A robot's cables rise through the hollow middle of its lowest joint, which is full of gears and oil. Something has to stand between the two. Heights are from the face on the fixed base that carries the gear unit.
- It is held in the base, in a 98 mm bore that runs from −5 down to −38 mm.
- At the top, a 95 × 120 × 12 lip seal in the turning column runs on it, from +202 to +214 mm. The column turns ±185° at up to 105°/s.
- From +20 to +170 mm a gear with a 104 mm bore spins round it at about 820 rpm and mustn't touch.
- The cable bundle is 70 mm across and twists as the column turns.
- No oil may pass at either end.
- 600 a year.

Drawn S235 tube already has the long bore, so only the ends need machining. The bore is 88 mm, which leaves 9 mm all round the cables for their twist.

The foot is turned to 98.09 mm over 33 mm. That is a press fit in the base, which holds the tube; retaining compound in the joint shuts off the oil there. The middle stays at 100 mm, 2 mm clear of the spinning gear on each side.

The top 30 mm is brought down to 95 mm for the lip seal and still has a 3.5 mm wall. The tube ends 11 mm above the seal, and the seal is pushed on over that end. A plain 0.5 mm chamfer would only narrow it to 94 mm. The free lip is some 2 mm smaller than the land, so it could catch there and be cut. So the top has a smooth taper from 95 down to 90 mm over the last 7 mm. That leaves 4 mm of full land above the seal, so the lip stays off the taper in use. The wall is only 1 mm at the tip, so the tube is pressed into the base by the 100 mm shoulder under the land, not by its end. Rubbing speed is only 0.09 m/s, so the land needs no hardening. The tube is 263 mm long and zinc-plated, but not on the land: zinc is too soft for the lip to run on, and turning leaves a fine spiral that can carry oil past it. So the land is turned 0.3 mm over size, and after plating it is plunge-ground to 95 mm and Ra 0.2 to 0.8 µm. The edge that this leaves at the taper is polished round.

The part in CadQuery (millimetres):

```python
"""Guard tube, upright along z. The base's face that carries the gear unit, from which the brief's heights run, is at z = 228."""

import cadquery as cq

LEAD_IN = 0.5
PRESS = 0.03

BASE_DECK_Z = 190
GUARD_SEAT_D, GUARD_SEAL = 98, (95, 120, 12)
TAPER_D, TAPER_L = 90, 7  # the tube's top, which spreads the seal's lip as it is pushed on

seat_r = (GUARD_SEAT_D + 3 * PRESS) / 2
body_r = 100 / 2
seal_r = GUARD_SEAL[0] / 2
taper_r = TAPER_D / 2
bore_r = 88 / 2

shoulder_z = BASE_DECK_Z + 33
seal_z = shoulder_z + 200
top_z = BASE_DECK_Z + 263

# narrow lands take a chamfer of 0.45 of their width
shoulder_c = min(LEAD_IN, 0.45 * (body_r - seat_r))
top_c = min(LEAD_IN, 0.45 * (taper_r - bore_r))

# The half section as (radius, z), with every square outer corner chamfered.
GUARD_TUBE = [
    (bore_r + LEAD_IN, BASE_DECK_Z),
    (seat_r - LEAD_IN, BASE_DECK_Z),
    (seat_r, BASE_DECK_Z + LEAD_IN),
    (seat_r, shoulder_z),
    (body_r - shoulder_c, shoulder_z),
    (body_r, shoulder_z + shoulder_c),
    (body_r, seal_z - LEAD_IN),
    (body_r - LEAD_IN, seal_z),
    (seal_r, seal_z),
    (seal_r, top_z - TAPER_L),
    (taper_r, top_z),
    (bore_r + top_c, top_z),
    (bore_r, top_z - top_c),
    (bore_r, BASE_DECK_Z + LEAD_IN),
]

tube = cq.Workplane("XZ").polyline(GUARD_TUBE).close().revolve(360, (0, 0, 0), (0, 1, 0))

result = tube
```
